Please design the piece that closes the outer end of a sheet steel trough and holds that end up. The trough sticks out 1,320 mm from the nose of a large grinder, over a pit. A sliding way cover runs into it and stops 50 mm short of the end.

Heights count from the inside of the trough's floor. The trough is a channel 1,390 mm wide outside; its underside is at -8 and its sides end at 140. A loose lid on top reaches up to 148, just above the shop floor, and people step on it. The pit's floor is at -470.

The inner end of the trough hangs on the machine. Your part takes half of trough and lid, 1.3 kN, and a person of 1 kN. A drain 100 mm before the end lets coolant fall into the pit, which is hosed out, so the space under the trough should stay open. We build three machines a year.

Closing the channel and standing on the pit's floor are both jobs for a flat plate, so one laser-cut piece of 10 mm S235 does both. It is welded to the trough's end and painted with it.

The plate is 1,390 mm wide, like the trough, and its top is at 148, level with the lid, so its edge doesn't stand up above the lid to trip on. Below the trough it continues as a band down to -80, which ties the two legs together. The legs are 120 mm wide and stand at the outer edges. Between them 1,150 mm stays open for drainage and the hose. Radii of 60 mm lead from the band into the legs.

The load hardly stresses the plate; a leg could only buckle across its 10 mm. With its foot free, one leg holds π² × 210,000 × 10,000 / (4 × 462²) = 24 kN, against 2.3 kN even if it carried everything.

The model, in OpenSCAD:

```openscad
// Trough end.

$fn = 96;

PIT = 600;  // the bed stands this far below the shop floor
CURB_Z = -130;
PAN_T = 10;
NOSE_TROUGH_L = 1320;
NOSE_TROUGH_HALF = 695;
NOSE_TROUGH_H = 140;
NOSE_TROUGH_T = 8;

floor = -PIT - CURB_Z;
leg = NOSE_TROUGH_HALF - 120;
corner_r = 60;

// (y, z) down the inside of one leg and up its outside
half = [
    [leg, -80],
    [leg, floor],
    [NOSE_TROUGH_HALF, floor],
    [NOSE_TROUGH_HALF, NOSE_TROUGH_H + NOSE_TROUGH_T]
];

module outline() {
    // rounds only the inner corners, between the legs
    offset(r = -corner_r)
        offset(delta = corner_r)
            polygon(concat(half, [for (i = [len(half) - 1 : -1 : 0]) [-half[i][0], half[i][1]]]));
}

module end() {
    translate([NOSE_TROUGH_L, 0, 0])
        rotate([90, 0, 90])
            linear_extrude(height = PAN_T)
                outline();
}

end();
```
